An operator's console stands on a hollow pedestal through which the machine's supply cables rise. This part closes the pedestal's top and its sloping front.

- Two upright cheeks of 2 mm sheet, 286 mm apart inside. Each is 700 mm high, 274 mm deep at the foot and 184 mm at the top, with a vertical back.
- A 2 mm back wall ends 2 mm below the top.
- On top stands a box of 180 x 340 mm, which is welded on. It overhangs one cheek by 135 mm, on the desk's side, and ends 83 mm short of the other. With desk and screen it weighs about 20 kg.
- The cables pass up into the box 92 mm from the back and midway between the cheeks; their grommet needs a 90 mm hole.
- Smooth to the touch, and no open seam at the front edge.
- 20 a year.

Top and front could be two sheets, but then a weld would run along the edge that hands and knees touch. One sheet with one fold avoids it and costs one stroke of the press brake.

The blank is DC01, 2 mm thick like the cheeks, so all seams weld alike. It is 286 mm wide and fits between them. The top is 184 mm deep and laps over the back wall; the front then runs down at 7° from the vertical and stops 1 mm above the floor, which leaves room for the fit. The fold has an inside radius of 3 mm.

The sheet does not carry the console alone: the box is almost as deep as the top, so its long sides stand close to the back wall and the fold, and it crosses the cheek that it overhangs. The cheek carries the weight to the floor; back wall and front keep the box from tipping over it. The 90 mm hole is laser-cut with the outline. DC01 folds cleanly and gives a good face for white paint.

The model, in FreeCAD:

```python
"""Pedestal hood."""

import FreeCAD as App
import Part
from FreeCAD import Vector

GROMMETS = {"Web": (110, 10), "Floor": (110, 4), "Pedestal": (90, 5), "Cabinet": (90, 2), "Elbow": (50, 17), "Arm": (50, 8), "Lid": (40, 2), "Desk": (35, 4), "Nose": (20, 10)}  # hole and wall
COVER_T = 2
PLATFORM_Z = 700
PEDESTAL_X, PEDESTAL_TOP_X, PEDESTAL_Y, PEDESTAL_TOP = (-4540, -4266), -4450, (-505, -215), 1400
CONSOLE_HEAD_X = -4358
CONSOLE_WAY = GROMMETS["Pedestal"][0]


def middle(span):
    return (span[0] + span[1]) / 2


def length_of(span):
    return span[1] - span[0]


def folded(path, t, radius, y):
    """The section at y of a sheet bent once to the left: one face runs along path, the metal lies to its left."""
    start, corner, end = [Vector(x, y, z) for x, z in path]
    m, n = [Vector(a.z - b.z, 0, b.x - a.x).normalize() for a, b in ((start, corner), (corner, end))]
    centre = corner + (m + n) * ((radius + t) / (1 + m.dot(n)))
    halfway = (m + n).normalize()

    def bend(r):
        return [centre - m * r, centre - halfway * r, centre - n * r]

    outer, inner = bend(radius + t), bend(radius)
    return Part.Face(Part.Wire([
        Part.LineSegment(start, outer[0]).toShape(),
        Part.Arc(*outer).toShape(),
        Part.LineSegment(outer[2], end).toShape(),
        Part.LineSegment(end, end + n * t).toShape(),
        Part.LineSegment(end + n * t, inner[2]).toShape(),
        Part.Arc(*inner[::-1]).toShape(),
        Part.LineSegment(inner[0], start + m * t).toShape(),
        Part.LineSegment(start + m * t, start).toShape(),
    ]))


SUPPLY_WAY = (CONSOLE_HEAD_X, -360, GROMMETS["Floor"][0])  # the cables' way through the floor
PEDESTAL_H = PEDESTAL_TOP - PLATFORM_Z
PEDESTAL_PATH = [(0, 0), (0, PEDESTAL_H), (PEDESTAL_TOP_X - PEDESTAL_X[1], PEDESTAL_H), (-length_of(PEDESTAL_X), 0)]

top, foot = PEDESTAL_PATH[2], PEDESTAL_PATH[3]
width = length_of(PEDESTAL_Y) - 2 * COVER_T
hood = folded([PEDESTAL_PATH[1], top, (foot[0], 1)], COVER_T, 3, -width / 2).extrude(Vector(0, width, 0))
hole = Part.makeCylinder(
    CONSOLE_WAY / 2,
    COVER_T,
    Vector(CONSOLE_HEAD_X - PEDESTAL_X[1], SUPPLY_WAY[1] - middle(PEDESTAL_Y), PEDESTAL_H - COVER_T),
)

result = hood.cut(hole)
Part.show(result)
```
